- Front housing of a small LED torch. It holds lens, reflector and lamp in line; a collar closes it from behind.
- Datum: front face at x 0, torch axis.
- Lens: 30 diameter, 2 thick, front at x 2.
- Reflector behind it: 30 diameter, 16 long, with a 27 mm mouth.
- Lamp plate: 20 diameter, x 20 to 21.6.
- Collar: a plug 34 in diameter from x 21.6 backward, its front edge chamfered 0.4, then a shoulder 38.6 in diameter at x 25.4. It is pushed in until the stack is tight, then glued.
- The stack's length can vary by a few tenths.
- Heat from the lamp: 0.3 W. Handled daily, indoors.
- Annual quantity: one.

Everything loads from the rear, so the head is a plain stepped sleeve with a lip in front. The lip reaches in to the reflector's 27 mm mouth, which leaves 1.5 mm all round to hold the lens and, seen from the front, hides none of the reflector's cone.

The bore is 30.4 mm for lens and reflector. From x 17.5 it widens to 34.2 mm, which takes the collar's plug with 0.1 mm a side for glue. The head ends at x 25, 0.4 mm short of the collar's shoulder. The collar therefore always bottoms on the lamp and not on the rim, and glue fills the seam.

The outside grows from a radius of 15.6 mm at the face to 19.5 mm at the rear. The thinnest rear wall is 2 mm. It is printed in nylon, which stands the lamp's 0.3 W easily, and painted.

CAD program (build123d, mm):

```python
"""Torch head."""

from build123d import *

HEAD_L = 25
HEAD_R = 19.5
MOUTH_D = 27
LENS_D = 30
LENS_X = 2


def outline(plane, *steps):
    """A closed sketch through points; a pair of points is an arc through the first to the second."""
    with BuildSketch(plane) as sketch:
        with BuildLine():
            here = steps[0]
            for step in steps[1:]:
                if isinstance(step[0], tuple):
                    ThreePointArc(here, *step)
                    here = step[1]
                else:
                    Line(here, step)
                    here = step
            if here != steps[0]:
                Line(here, steps[0])
        make_face()
    return sketch.sketch


with BuildPart() as head:
    revolve(outline(Plane.XY, (0.6, MOUTH_D / 2), (0, MOUTH_D / 2 + 1), (0, 15.6), ((0.7, 17.2), (2.6, 18.1)), ((13, 19.2), (HEAD_L, HEAD_R)), (HEAD_L, 17.5), (HEAD_L - 0.4, 17.1),
                    (HEAD_L - 5.5, 17.1), (HEAD_L - 7.5, LENS_D / 2 + 0.2), (LENS_X, LENS_D / 2 + 0.2), (LENS_X, MOUTH_D / 2)), Axis.X)

result = head.part
```
